A catch net hangs on two kinds of 10 mm steel tube at the back of a ball robot: a fixed upright and a slanting one that folds. Behind them is a moulded holder. Your part closes the joint from the front, on the left and on the right side.

Coordinates from the robot's centre line and the ground, right side:
- Upright tube: x = 89, from z = 212 upward.
- Slanting tube: pivots at (112, 237), spread at 42.7° above level.
- The holder has 9 mm posts, as tall as the tubes are thick, at (79.3, 266), (98.7, 266) and (142.7, 252.4). The last one carries the spread tube, 33 mm from its pivot. The holder's outer edge is at x = 152 and its top at z = 276.
- M4 screws come from behind through the posts, the pivot and the upright's foot at (89, 220). Nothing in front may need a spanner.

A pull of 8 N at the net's corner, 870 mm from the pivot, must be held. Yearly need: 20,000.

All five screws come from behind, so the part has to be their nut as well as the front cheek. A flat plate does both.

It is stamped from 2.5 mm DC01 steel, tapped M4 at five places and zinc plated. Being flat and threaded right through, it can be turned over for the left side, so one die serves both.

The pull gives 8 x 870 = 7 N m, which the post 33 mm from the pivot takes as about 210 N. If the plate holds half of that at the post's front end, its thread bears 105 / (4 x 2.5) = 11 MPa, little for steel.

The outline runs from x = 71 to 151 and from z = 212 to 275, with the unused lower outer corner cut off. At least 8 mm from each hole's centre to the nearest edge is left for tapping. Corners have a 4 mm radius, since hands come near them when the net is folded.

The part in FreeCAD (millimetres):

```python
"""Rod clamp. Grips the upright rod above and below, and is the front cheek of the slanting rod's fork. The left one is the same piece, turned over.

Drawn lying flat, for the right side: x is measured from the robot's centre line, y is the height above the ground, and +z points to the front."""

import math
import FreeCAD as App
import Part
from FreeCAD import Vector

DEEP_DRAFT = 0.6
ROD_D = 10
UPRIGHT_X, UPRIGHT_FOOT, UPRIGHT_SCREW_Z = 89, 212, 220  # foot and screw
SLANT_PIVOT = (112, 237)
SLANT_ANGLE = 42.7
HOLDER_X = 152
HOLDER_Z1 = 276
CLAMP_T, CLAMP_X0, CLAMP_POST_D, CLAMP_POST_Z, SLANT_REST = 2.5, 71, 9, 266, 33  # steel plates that hold the rods to the holder


def slope(degrees):
    return math.tan(math.radians(degrees))


def polar(r, degrees, centre=(0, 0)):
    return centre[0] + r * math.cos(math.radians(degrees)), centre[1] + r * math.sin(math.radians(degrees))


def outline(corners):
    """A face with rounded corners (u, v, radius)."""
    spots, turns = [Vector(u, v, 0) for u, v, radius in corners], []
    for k, (u, v, radius) in enumerate(corners):
        p = spots[k]
        a, b = (spots[k - 1] - p).normalize(), (spots[(k + 1) % len(spots)] - p).normalize()
        half = a.getAngle(b) / 2
        run = radius / math.tan(half)
        turns.append((p + a * run, p + (a + b).normalize() * (radius / math.sin(half) - radius), p + b * run))
    edges = []
    for k, (start, middle, end) in enumerate(turns):
        edges.append(Part.Arc(start, middle, end).toShape())
        edges.append(Part.LineSegment(end, turns[(k + 1) % len(turns)][0]).toShape())
    return Part.Face(Part.Wire(edges))


def clamp_screws():
    """Right side: the posts on both sides of the upright rod, the post on which the spread rod rests, the upright's foot, and the pivot."""
    clear = (ROD_D + CLAMP_POST_D) / 2
    rest = polar(clear + ROD_D / 2 * slope(DEEP_DRAFT), SLANT_ANGLE - 90, polar(SLANT_REST, SLANT_ANGLE, SLANT_PIVOT))
    return [*[(UPRIGHT_X + s * (clear + 0.2), CLAMP_POST_Z) for s in (-1, 1)], rest, (UPRIGHT_X, UPRIGHT_SCREW_Z), SLANT_PIVOT]


def clamp_outline():
    x, z = clamp_screws()[2]
    return [(CLAMP_X0, UPRIGHT_FOOT, 4), (SLANT_PIVOT[0], UPRIGHT_FOOT, 4), (HOLDER_X - 1, z - 6, 4), (HOLDER_X - 1, HOLDER_Z1 - 1, 4), (CLAMP_X0, HOLDER_Z1 - 1, 4)]


clamp = outline(clamp_outline()).extrude(Vector(0, 0, CLAMP_T))
for x, y in clamp_screws():
    clamp = clamp.cut(Part.makeCylinder(2, CLAMP_T, Vector(x, y, 0)))

result = clamp
Part.show(result)
```
